A planet carrier floats on the splined end of a bevel pinion in an AGV's gearbox, and this part keeps it from sliding off. With the pinion's end face as zero, an M6 countersunk screw holds the part there, the carrier's seat lies 0.2 mm below that face round a spline hole 25 mm across, the recess above the seat is 31 mm wide, and the end of a sun gear turns 4.5 mm away. The gears have straight teeth and hardly push along the axis; it turns at 300 rpm in semi-fluid grease, and 300 a year are needed.

The washer has to clamp on the pinion and leave the carrier free. It sits on the pinion's end face, so the carrier keeps its 0.2 mm of float underneath.

At 30 mm across it reaches 2.5 mm past the spline hole all round and still clears the 31 mm recess.

The sun gear sets the thickness. The screw's countersink is 3.4 mm deep, so a 4 mm washer sinks the head flush, keeps 0.6 mm of plain bore below it and stays 0.5 mm clear of the sun.

With hardly any load, C45 turned from bar will do. It runs in grease and needs no coating.

The part in build123d (millimetres):

```python
"""Carrier washer."""

from build123d import *

CLEAR = {4: 4.5, 5: 5.5, 6: 6.6, 8: 9}


def corners(outline):
    """The (radius, z) points of a turned outline, with its chamfers cut."""
    plain = [Vector(p[0] / 2, p[1]) for p in outline]
    points = []
    for k, p in enumerate(outline):
        around = (plain[k - 1], plain[(k + 1) % len(plain)])
        points += [plain[k] + (q - plain[k]).normalized() * p[2] for q in around] if len(p) > 2 else [plain[k]]
    return [(p.X, p.Y) for p in points]


def section(outline, plane=Plane.XZ):
    with BuildSketch(plane) as sketch:
        with BuildLine():
            Polyline(*corners(outline), close=True)
        make_face()
    return sketch.sketch


SINK_D = {6: 13.44, 8: 17.92}  # ISO 10642 heads
CARRIER_WASHER_D, CARRIER_WASHER_T = 30, 4
CARRIER_WASHER = [(CLEAR[6], 0), (CARRIER_WASHER_D, 0), (CARRIER_WASHER_D, CARRIER_WASHER_T, 0.3), (SINK_D[6], CARRIER_WASHER_T), (CLEAR[6], CARRIER_WASHER_T - (SINK_D[6] - CLEAR[6]) / 2)]
outline = CARRIER_WASHER

with BuildPart() as piece:
    revolve(section(outline), Axis.Z)

result = piece.part
```
